Inside a breaker's front case, the leads of a close coil, a motor and a limit switch cross in front of the charging gears. They need a support that keeps them out of the teeth.

Millimetres: x from the centre line, y back from the cover's face, z up from the floor.
- The bundle has ten wires of 1 mm², is 10 thick, and runs along x at z 282, between y 45 and 55.
- It must be tied at x 200 and x 120. The motor's leads branch off between. Past x 120 the switch's leads turn down, clear of the gear, and the coil's two run up across it to x 69, y 60, z 324.
- The large gear lies between x 73 and 88; its teeth come forward to y 70.
- The only support is the case's right side, inner face at x 246.96, with two M4 screws from outside at y 62 and 82, z 282.
- Every operation shakes it, 10,000 in all.
- Indoors; 1,500 a year.

With support on one side only, this becomes a cantilever: an L of S235 plate, 16 mm wide and 4.76 mm thick, laser-cut, folded once and zinc-plated.

The long leg runs in from the case's side to x 100. That is 20 mm past the last tie, and still 12 mm short of the gear's side. Its rear face lies at y 44.8, so the bundle is tied behind it, some 15 mm in front of the teeth. Past the tip nothing holds the coil's leads: where they cross the gear they come within some 8 mm of the teeth, so they must be tied at x 120 without slack.

The short leg lies on the case and is tapped M4 twice. At 4.76 mm the plate gives nearly seven turns of thread, so no nuts are needed where a hand hardly reaches.

The thickness also keeps the free end steady while the breaker shakes: 10 N toward the gears at the tip, 142 mm out, moves it by about 0.45 mm. The long leg gives 0.32 mm of this, and the short one, which is free up to its first screw, 0.13 mm.

The model, in build123d:

```python
"""Lacing bar. Keeps the leads of the close coil, the motor and its switch in front of the gears."""

from math import atan2, cos, degrees, radians, sin, tan
from build123d import *

def polar(radius, angle, centre=(0, 0)):
    return centre[0] + radius * cos(radians(angle)), centre[1] + radius * sin(radians(angle))


def heading(start, end):
    return degrees(atan2(end[1] - start[1], end[0] - start[0]))


def grid(us, vs):
    return [(u, v) for u in us for v in vs]


def both(size, middle=0):
    return middle - size, middle + size


CENTRE = (0, 0)
T_CASE = 3.04
T_PLATE = 4.76
CASE_HALF = 250
CASE_INNER = CASE_HALF - T_CASE
LACING, LACING_W, LACING_TIP, LACING_SCREW_Y = (40, 282), 16, 100, (62, 82)
THROUGH = 1000


def outline(*corners):
    """A face within corners (u, v) or (u, v, radius)."""
    turns = []
    for before, corner, after in zip(corners[-1:] + corners[:-1], corners, corners[1:] + corners[:1]):
        point = Vector(corner[:2])
        if len(corner) == 2 or not corner[2]:
            turns.append([point])
            continue
        back, on = (Vector(before[:2]) - point).normalized(), (Vector(after[:2]) - point).normalized()
        half = radians(back.get_angle(on)) / 2
        run, rise = corner[2] / tan(half), corner[2] / sin(half) - corner[2]
        turns.append([point + back * run, point + (back + on).normalized() * rise, point + on * run])
    edges = []
    for turn, following in zip(turns, turns[1:] + turns[:1]):
        if len(turn) == 3:
            edges.append(Edge.make_three_point_arc(*turn))
        if (following[0] - turn[-1]).length > 1e-6:
            edges.append(Edge.make_line(turn[-1], following[0]))
    return Face(Wire(edges))


def disc(diameter, centre=CENTRE):
    return Face(Wire.make_circle(diameter / 2, Plane((*centre, 0))))


def skins(path, thickness, radius):
    """The corners of both faces of a folded sheet that lies to the left of path; a corner (u, v, radius) has an inside radius of its own."""
    ways = [heading(a, b) for a, b in zip(path, path[1:])]
    near, far = [], []
    for corner, before, after in zip(path, ways[:1] + ways, ways + ways[-1:]):
        point, inside = corner[:2], corner[2] if len(corner) > 2 else radius
        turn = (after - before + 180) % 360 - 180
        radii = (0, 0) if not turn else (inside + thickness, inside) if turn > 0 else (inside, inside + thickness)
        near.append((*point, radii[0]))
        far.append((*polar(thickness / cos(radians(turn / 2)), before + turn / 2 + 90, point), radii[1]))
    return near, far


def folded(path, thickness, radius=None):
    """The section of a folded sheet; the inside radius is one thickness unless given."""
    near, far = skins(path, thickness, radius or thickness)
    return outline(*near, *far[::-1])


def pad(faces, start, end, plane=Plane.XY, mode=Mode.ADD):
    """Sketches faces on a main plane and extrudes them between two values of the third coordinate."""
    way = Vector([abs(value) for value in plane.z_dir])
    with BuildSketch(Plane(way * min(start, end), plane.x_dir, plane.z_dir)) as profile:
        for face in faces if isinstance(faces, list) else [faces]:
            add(face)
    extrude(profile.sketch, abs(end - start), dir=way, mode=mode)


def pocket(faces, start=-THROUGH, end=THROUGH, plane=Plane.XY):
    pad(faces, start, end, plane, Mode.SUBTRACT)


def drill(diameter, centres=(CENTRE,), start=-THROUGH, end=THROUGH, plane=Plane.XY):
    pocket(Sketch([disc(diameter, centre) for centre in centres]), start, end, plane)


with BuildPart() as bar:
    pad(folded([(LACING_TIP, LACING[0]), (CASE_INNER, LACING[0]), (CASE_INNER, LACING_SCREW_Y[1] + 8)], T_PLATE), *both(LACING_W / 2, LACING[1]))
    drill(4, grid(LACING_SCREW_Y, [LACING[1]]), plane=Plane.YZ)

result = bar.part
```
